The lift of our shelf robot has a front and a rear lever shaft that must turn together. This rod, one on each side, pulls the rear levers along with the front ones.

It joins two 20 mm pins, 264 mm apart. Each runs in a pressed-in flanged bush, 23 mm outside and 16.5 mm long, with a 1.5 mm flange. Lever face and retaining ring leave 18.2 mm along the pin for rod and flange.

Chassis plates lie 21 mm below the rod's axis at its lowest. At one end of the travel a round link end of 17 mm radius comes close above the rod: its centre is 23.8 mm over the rod's axis, 89 mm from the rear pin.

The even pull is 1.6 kN. If the lift jams at mid-stroke, one rod could see 8.9 kN. 2,000 a year.

In normal work the rod only pulls, so it can be slim. A jam at mid-stroke on the way down could push it with the same 8.9 kN, but by Euler a waist 12 mm deep and 264 mm long buckles only at about 68 kN. It is laser-cut from 15.9 mm S355. With the bush's flange that takes 17.4 mm of the 18.2 mm on the pin.

The passing link decides the waist: 23.8 − 17 leaves 6.8 mm above the axis. A waist 12 mm deep uses 6 mm of it and keeps 0.8 mm clear. A 14 mm waist would touch.

The eyes have a radius of 17 mm, 4 mm above the chassis plates. They are the weakest section: (34 − 23) × 15.9 less the chamfer is about 172 mm². A jammed lift's 8.9 kN gives 52 MPa there, and normal work 9 MPa. Radii of 10 mm lead from waist to eye.

Both bush seats are reamed in one jig, which holds the 264 mm. Their 1.5 mm chamfers clear the bend under the bush's flange.

The part in CadQuery (millimetres):

```python
"""Tie rod."""

import cadquery as cq

T16 = 15.88
BUSH_OD = 23
BUSH_CHAMFER = 1.5
TUBE_X = (-70, 194)
EYE_R = 17


def two_eyes(length, eye, waist, thickness):
    bar = cq.Workplane("XY").box(length, waist, thickness, centered=(False, True, False))
    return (
        cq.Workplane("XY")
        .pushPoints([(0, 0), (length, 0)])
        .circle(eye)
        .extrude(thickness)
        .union(bar)
        .edges("|Z")
        .filter(lambda e: abs(abs(e.Center().y) - waist / 2) < 0.01)
        .fillet(10)
    )


TIE_L, TIE_WAIST = TUBE_X[1] - TUBE_X[0], 12  # the waist clears the link end that comes close above it at one end of the travel

result = (
    two_eyes(TIE_L, EYE_R, TIE_WAIST, T16)
    .faces(">Z")
    .workplane(origin=(0, 0, T16))
    .pushPoints([(0, 0), (TIE_L, 0)])
    .cskHole(BUSH_OD, BUSH_OD + 2 * BUSH_CHAMFER, 90)
)
```
